We need 60 a year of a small adjusting bush for a vacuum flap valve. It joins a roller to its crank. Turning it moves the roller along the crank arm, which sets how hard the flap squeezes its seat ring. The roller's nut then locks it.

- **Crank:** stainless, with a 6.5 mm eye through a 3.3 mm thick arm. The eye's centre lies 0.4 mm to one side of the roller's nominal centre, square to the arm.
- **Roller stud:** 4 mm diameter, 8 mm long from a 7 mm shoulder that bears on the bush. Beyond the arm it carries a 12 × 1 mm washer and a 2.2 mm nut.
- **Load:** 219 N along the arm, from the roller.
- **Adjustment:** by spanner, with the nut slackened.
- **Environment:** 10⁻⁶ mbar, baked at 100 °C.

With the bore 0.4 mm off the centre of the journal, a quarter turn either way moves the roller 0.4 mm along the arm.  The journal is 6.47 mm and the bore 4.03 mm, so the thinnest wall is 1.22 − 0.4 = 0.82 mm.

The load tries to turn the bush with 219 × 0.4 ≈ 88 N mm, so the nut must grip it. The journal is 3 mm long in a 3.3 mm eye. The washer therefore lands on the arm and clamps it against the bush's hexagon. A journal longer than the eye would take the clamping itself and leave the bush free to turn.

The hexagon is 10 mm across flats, for a spanner. Stud length allows it 8 − 3.3 − 1 − 2.2 = 1.5 mm of thickness; I use 1.3.

Phosphor bronze turns in the stainless eye without galling. Milling reaches the hexagon, journal and offset bore from one side, with no off-centre chucking.

The model, in FreeCAD:

```python
"""Eccentric bush. Turned in the crank's eye, it sets the seat ring's squeeze and takes up wear; the roller's nut locks it."""

import math

import FreeCAD as App
import Part
from FreeCAD import Vector

RUN = 0.03
ECCENTRIC_D, ECCENTRIC_L, THROW, ECCENTRIC_AF, ECCENTRIC_T = 6.5, 3, 0.4, 10, 1.3
STUD_D = 4

corner_r = ECCENTRIC_AF / 2 / math.cos(math.radians(30))
corners = [
    Vector(corner_r * math.cos(math.radians(60 * i)), corner_r * math.sin(math.radians(60 * i)), 0)
    for i in range(6)
]
hexagon = Part.Face(Part.makePolygon(corners + corners[:1]))

eccentric = hexagon.extrude(Vector(0, 0, -ECCENTRIC_T))
eccentric = eccentric.fuse(Part.makeCylinder((ECCENTRIC_D - RUN) / 2, ECCENTRIC_L))
hole = Part.makeCylinder((STUD_D + RUN) / 2, ECCENTRIC_T + ECCENTRIC_L + 2, Vector(0, THROW, -ECCENTRIC_T - 1))
eccentric = eccentric.cut(hole).removeSplitter()

result = eccentric
Part.show(result)
```
